A toy's gear drives its leg shaft through a ratcheting clutch. This piece is the half fixed to the shaft; it also carries the gear.

- Shaft: steel hexagon, 2 mm across flats. The piece is pushed along it from the left end and must turn with it without play.
- Room along the shaft: 1.7 mm between the gear's face and the crank hub that backs this piece up.
- Gear: acetal, with a bore 3.9 mm wide and 1.9 mm deep that needs a journal. It has to slide 0.5 mm away when the clutch slips.
- On the gear's face stand six ramps, 35° steep and 0.5 mm high, between 4.6 and 6.6 mm diameter.
- A spring holds the faces together with 2 to 2.3 N; slip comes at about 9.5 mN m.
- Greased, closed housing. One per toy, 100,000 toys a year.

Two jobs meet here: gripping the shaft and guiding a gear that must slide freely. I keep them apart along the bore. Only the last 1.2 mm of the disc has a tight hexagon, 1.92 mm across flats. Through the spigot and the depth of the pockets it opens to 2.05 mm, so the press fit cannot swell the spigot and jam the gear.

The spigot is 3.8 mm across and 1.7 mm long, which leaves 0.1 mm of play in the gear's bore and keeps it guided when it lifts. The disc is 6.8 mm across and fills the 1.7 mm of room.

Its six pockets run from the spigot right out through the rim. The gear's ramps are shorter at both ends, so they can't catch on a pocket's end wall. PA6 pairs well with the acetal gear and takes the press fit. An open-and-shut mould, parted at the plain face, is enough.

The model, in build123d:

```python
"""Clutch half. Its pockets run out past both ends of the gear's ramps. The left crank pushes it on in one stroke, and backs it up."""

import math
from build123d import *

ON_BASE = (Align.CENTER, Align.CENTER, Align.MIN)
TIGHT, SLIP = 0.08, 0.05  # across flats: the disc's grip on the shaft, and the play in the rest of the bore
LEAD_IN = 0.3
CRANK_HUB_X = 10.5
OUTPUT_X = 6.8
OUTPUT_T = 2
SHAFT_AF = 2
CLUTCH_D = 6.8
CLUTCH_TEETH = 6
CLUTCH_DEPTH = 0.5
CLUTCH_RAMP = 35
CLUTCH_LAND = 0.3
CLUTCH_T = CRANK_HUB_X - OUTPUT_X - OUTPUT_T
SPIGOT_D, SPIGOT_L = 3.8, 1.7  # of the clutch half: the output gear turns and lifts on it


def peg(d, foot, tip, lead_in=0.4):
    """A straight peg with a lead-in at its tip."""
    way = Vector(tip) - Vector(foot)
    with BuildPart() as part:
        Cylinder(d / 2, way.length, align=ON_BASE)
        chamfer(part.edges().sort_by(Axis.Z)[-1], lead_in)
    return part.part.moved(Plane(foot, z_dir=way).location)


def hex_bore(af, mouth, end, angle=0, reach=1):
    """A hexagon along z for the cross shaft, its corners at that angle, with a lead-in."""
    r = af / 2 / math.cos(math.radians(30)) + 0.15
    with BuildPart() as hole:
        with BuildSketch(Plane.XZ):
            Polygon((0, -reach), (r, -reach), (r, 0), (af / 2 - 0.1, 1.5 * LEAD_IN), (0, 1.5 * LEAD_IN), align=None)
        revolve(axis=Axis.Z)
        with BuildSketch():
            RegularPolygon(af / 2, 6, major_radius=False, rotation=math.copysign(1, end - mouth) * angle)
        extrude(amount=abs(end - mouth))
    return hole.part.moved(Plane((0, 0, mouth), x_dir=(1, 0, 0), z_dir=(0, 0, end - mouth)).location)


def face_teeth(inner, outer, angle=0):
    """The ring of ramps that lets the clutch slip, between two diameters, standing on z = 0."""
    land = CLUTCH_LAND / 2
    half = CLUTCH_DEPTH / math.tan(math.radians(CLUTCH_RAMP)) + land
    with BuildPart() as teeth:
        with BuildSketch(Plane.YZ.offset(inner / 2 - 0.3)):
            Polygon((-half, 0), (half, 0), (land, CLUTCH_DEPTH), (-land, CLUTCH_DEPTH), align=None)
        tooth = extrude(amount=(outer - inner) / 2 + 0.5, mode=Mode.PRIVATE)
        with PolarLocations(0, CLUTCH_TEETH, angle):
            add(tooth)
        Cylinder(outer / 2, 3 * CLUTCH_DEPTH, mode=Mode.INTERSECT)
        Cylinder(inner / 2, 3 * CLUTCH_DEPTH, mode=Mode.SUBTRACT)
    return teeth.part


with BuildPart() as clutch:
    Cylinder(CLUTCH_D / 2, CLUTCH_T, align=ON_BASE)
    add(face_teeth(SPIGOT_D, CLUTCH_D + 1), mode=Mode.SUBTRACT)
    add(peg(SPIGOT_D, (0, 0, 0), (0, 0, -SPIGOT_L), 0.1))
    add(hex_bore(SHAFT_AF + SLIP, -SPIGOT_L, CLUTCH_DEPTH), mode=Mode.SUBTRACT)
    with BuildSketch():  # only the disc grips the shaft
        RegularPolygon((SHAFT_AF - TIGHT) / 2, 6, major_radius=False)
    extrude(amount=CLUTCH_T, mode=Mode.SUBTRACT)

result = clutch.part
```
